An electronics pod in a pool vacuum is closed by this part, through which a lamp must be seen and a magnet must work a switch. From the pod's rear face: inward, a 70.8 mm bore takes a 66 x 2.5 mm O-ring and narrows to 67.2 mm at 5.4 mm depth, with a 2.4 mm wide key at 45 degrees from 6.2 mm depth; outward, a 56 mm board and its plugs reach 15.5 mm; four 2.9 mm screws lie on an 83 mm circle, two of them 45 degrees either side of the key. A knob turns 90 degrees outside on a 9.2 mm bore, 20.8 to 22.6 mm out, with two sprung fingers at 32.9 mm radius that must click at both ends, and a hand may twist it against its stop with 3 N m. Two ribs in the knob, 13.6 to 21.3 mm from its axis, reach in to 19.6 mm out; one at each end of the turn, they meet a 4 mm wide stop centred a quarter turn clockwise from the key, seen from outside. Water is 3 m deep and 35 °C; 30,000 are needed yearly.

Polycarbonate is clear, tough and no bar to a magnet, so nothing has to pierce the wall.

The cover is a dome 64.6 mm across and 19 mm high. Its flat end is 3 mm thick. At 29 kPa, as a freely supported disc, it sees about 1.24 × 0.029 × (29.4/3)² = 3.5 MPa. A 67 mm spigot carries the O-ring in the pod's bore, and water pressure pushes the cover further home. A notch in the spigot fits the key. The mould parts at the flange, so no seam crosses the seal.

The knob turns on a 9 mm journal. Its screw goes into a threaded insert that lies wholly outside the 3 mm wall, so a leak there stays outside.

Pairs of ribs beside the screw lugs catch the knob's fingers at each end of the turn. A dog between 15.3 and 21 mm radius ends the travel. At 3 N m it takes 165 N on 5.7 × 4 mm, or 7 MPa in shear. The knob's rib bears on it about 1.8 mm above its root, so bending governs: 165 × 1.8 / (5.7 × 4² / 6) = 20 MPa, a third of the 60 MPa or so at which polycarbonate yields.

CAD program (build123d, mm):

```python
"""Pod cover."""

from math import radians, sqrt, tan
from build123d import *

LONG_DRAFT = 0.6
SHUT_DRAFT = 3
WALL = 2.5
GAP = 0.3  # running and fitting play between mouldings
CLEAR_D = 3.3
POD_FLANGE_R = 39.3
LUG_CIRCLE_R = 41.5
LUG_R = 5.3
LUGS = 4
SQUEEZE = 0.76
GLAND_ENTRY = 2
COVER_RING = (66, 2.5)
KEY_ANGLE = 45
KEY_W = 2.4
KEY_Z = -6.2
DOME_R, DOME_H, DOME_T, SPIGOT_R, SPIGOT_L = 32.3, 19, 3, 33.5, 8.8
CATCH_X, CATCH_T, CATCH_R, CATCH_TOP = 3.8, 1.6, 33.6, 9  # a pair of ribs beside each lug
KNOB_FOOT = 6
KNOB_TURN = 90
KNOB_SEAT, KNOB_FLOOR, WAVE_GAP, KNOB_JOURNAL_D, INSERT_D, INSERT_L = 20.8, 22.6, 1.2, 9, 4, 4
DOG_R = (15.3, 21)
DOG_W = 4
DOG_TOP = 22


def slope(angle):
    return tan(radians(angle))


def gland_r(spigot_r, ring):
    """Radius of the bore that squeezes an O-ring on its spigot."""
    return spigot_r + SQUEEZE * ring[1]


def outline(corners, plane=Plane.XY):
    """A closed outline; a third number rounds that corner."""
    if sum(a[0] * b[1] - b[0] * a[1] for a, b in zip(corners, corners[1:] + corners[:1])) < 0:
        corners = corners[::-1]
    with BuildSketch(plane) as sketch:
        Polygon(*[c[:2] for c in corners], align=None)
        for corner in corners:
            if len(corner) > 2:
                fillet(sketch.vertices().sort_by_distance((*corner[:2], 0))[0], corner[2])
    return sketch.sketch


def turned(profile):
    """A round body about Z from its (radius, height) profile."""
    with BuildPart() as part:
        revolve(outline(profile, Plane.XZ), Axis.Z)
    return part.part


def peg(d, start, end, draft=0.0):
    """A round along Z of diameter d at start, which narrows toward end."""
    return turned([(0, start), (d / 2, start), (d / 2 - abs(end - start) * slope(draft), end), (0, end)])


def block(length, width, start, end, draft=0.0):
    """A bar along Z of that size at start, which narrows toward end."""
    shrink = 2 * abs(end - start) * slope(draft)
    with BuildPart() as part:
        for z, less in ((start, 0), (end, shrink)):
            with BuildSketch(Plane.XY.offset(z)):
                Rectangle(length - less, width - less)
        loft(ruled=True)
    return part.part


def lug_outline(radius, plane):
    """The cover's four screw lugs."""
    with BuildSketch(plane) as sketch:
        with PolarLocations(LUG_CIRCLE_R - 5, LUGS):
            SlotCenterToCenter(10, 2 * radius)
    return sketch.sketch


GLAND_R = gland_r(SPIGOT_R, COVER_RING)
DOG_PLACE = Rot(0, 0, KNOB_TURN / 2 - 90)  # a quarter turn from the key; one of the knob's stop ribs meets the dog at either end of the turn
JOURNAL_TOP = KNOB_FLOOR + WAVE_GAP


def catch_rib():
    """One of the ribs between which the knob's fingers click in; its foot runs out along the lug as a gusset."""
    nose = sqrt((CATCH_R - CATCH_T / 2) ** 2 - CATCH_X**2)
    with BuildPart() as part:
        with BuildSketch(Plane.XY.offset(WALL)):
            with Locations((nose - 1, CATCH_X)):
                SlotCenterToCenter(2, CATCH_T + 0.1)
        extrude(amount=CATCH_TOP - WALL, taper=LONG_DRAFT)
        with BuildPart():
            extrude(outline([(nose, WALL), (LUG_CIRCLE_R, WALL), (nose, KNOB_FOOT - 0.5)], Plane.XZ), amount=LUG_R, both=True)
            with Locations((LUG_CIRCLE_R, CATCH_X)):
                add(block(LUG_CIRCLE_R, CATCH_T - 0.1, WALL, KNOB_FOOT, LONG_DRAFT), mode=Mode.INTERSECT)
    return part.part


bore, inner, shoulder = DOME_R - 2, DOME_H - DOME_T, GLAND_R - 0.15
rib = catch_rib()
with BuildPart() as part:
    add(turned([(bore + 0.1, -SPIGOT_L), (SPIGOT_R - 0.6, -SPIGOT_L), (SPIGOT_R - 0.04, 1.4 - SPIGOT_L), (SPIGOT_R + 0.02, -GLAND_ENTRY), (shoulder, -GLAND_ENTRY), (shoulder + 0.1, 0), (POD_FLANGE_R, 0), (POD_FLANGE_R, WALL, 0.8),
                (DOME_R, WALL, 0.8), (DOME_R - 0.8, DOME_H, 3), (0, DOME_H), (0, inner), (bore - 0.9, inner, 1.2)]))
    with BuildPart():
        extrude(lug_outline(LUG_R, Plane.XY), amount=WALL)
        add(peg(2 * DOME_R + 4, 0, WALL), mode=Mode.SUBTRACT)
    with PolarLocations(0, LUGS):
        add([rib, rib.mirror(Plane.XZ)])
    with PolarLocations(LUG_CIRCLE_R, LUGS):
        add(peg(CLEAR_D, 0, WALL), mode=Mode.SUBTRACT)
    # the notch for the pod's key, and the knob's seat, journal and stop dog; the insert stays outside the pressure wall
    with Locations(Rot(0, 0, KEY_ANGLE) * Pos(SPIGOT_R, 0)):
        add(block(10, KEY_W + 4 * GAP, -SPIGOT_L, KEY_Z + GAP, SHUT_DRAFT), mode=Mode.SUBTRACT)
    add([peg(KNOB_JOURNAL_D + 3, DOME_H, KNOB_SEAT), peg(KNOB_JOURNAL_D, KNOB_SEAT, JOURNAL_TOP)])
    add(peg(INSERT_D, JOURNAL_TOP, JOURNAL_TOP - INSERT_L - 0.8), mode=Mode.SUBTRACT)
    with Locations(DOG_PLACE * Pos(sum(DOG_R) / 2, 0)):
        add(block(DOG_R[1] - DOG_R[0], DOG_W, DOME_H, DOG_TOP, LONG_DRAFT))

result = part.part
```
